The rotor of a small outrunner motor needs a ring that holds its magnets and closes their magnetic circuit. Fourteen arc magnets, 22 mm long, 3.2 mm wide and 0.8 mm thick, are bonded inside it and run 0.18 mm off a stator 18 mm across. With the magnets' lower ends as zero, the motor's fixed foot ends at -0.7 mm and the rotor may sink 0.2 mm. An aluminium cap grips the ring's outside from 22.2 to 24 mm with a 21.94 mm H7 seat, and stops it at 24 mm. The ring turns at 8,750 rpm in open, damp air and passes on 0.15 N m. Yearly need: 4,000.

The ring has to carry flux, so it is mild steel, and 11SMnPb30 turns cleanly from tube. Half of each magnet's flux passes along the wall. With about 1 T at a 3.2 mm magnet, a 1 mm wall carries roughly 1.6 T; at 0.7 mm it would want 2.3 T and saturate.

The bore is 20 mm, which leaves 0.02 mm for glue behind the magnets. The outside is 22 mm h6, so the cap grips it with 0.026 to 0.06 mm of interference. The seats for magnets and cap are cut in one chucking, which keeps the magnet gap even.

The ring is 24.3 mm long and starts 0.3 mm below the magnets, leaving 0.4 mm over the motor's foot. A half-round bead, 25.5 mm across and 2.6 mm high, stiffens the thin tube against going out of round. Black paint keeps rust off the outside. The bore, the top end and the top 1.8 mm of the outside are masked, since a coat there would fill the glue gap, upset the cap's fit and set the ring askew against its stop; the magnets' glue is spread over the whole bore and keeps rust off it.

The part in CadQuery (millimetres):

```python
"""Flux ring. z = 0 lies 2.3 mm below the magnets' lower ends."""

import cadquery as cq

LEAD_IN = 0.3
RING_D, RING_BORE, RING_Z, RING_TOP = 22, 20, 2, 26.3
BEAD_D, BEAD_H, BEAD_Z = 25.5, 2.6, 9.8

BEAD_CENTRE = (BEAD_D - BEAD_H) / 2

result = (
    cq.Workplane("XZ")
    .moveTo(RING_BORE / 2 + LEAD_IN, RING_Z)
    .lineTo(RING_D / 2, RING_Z)
    .lineTo(RING_D / 2, BEAD_Z)
    .lineTo(BEAD_CENTRE, BEAD_Z)
    .threePointArc((BEAD_D / 2, BEAD_Z + BEAD_H / 2), (BEAD_CENTRE, BEAD_Z + BEAD_H))
    .lineTo(RING_D / 2, BEAD_Z + BEAD_H)
    .lineTo(RING_D / 2, RING_TOP - LEAD_IN)
    .lineTo(RING_D / 2 - LEAD_IN, RING_TOP)
    .lineTo(RING_BORE / 2, RING_TOP)
    .lineTo(RING_BORE / 2, RING_Z + LEAD_IN)
    .close()
    .revolve(360, (0, 0, 0), (0, 1, 0))
)
```
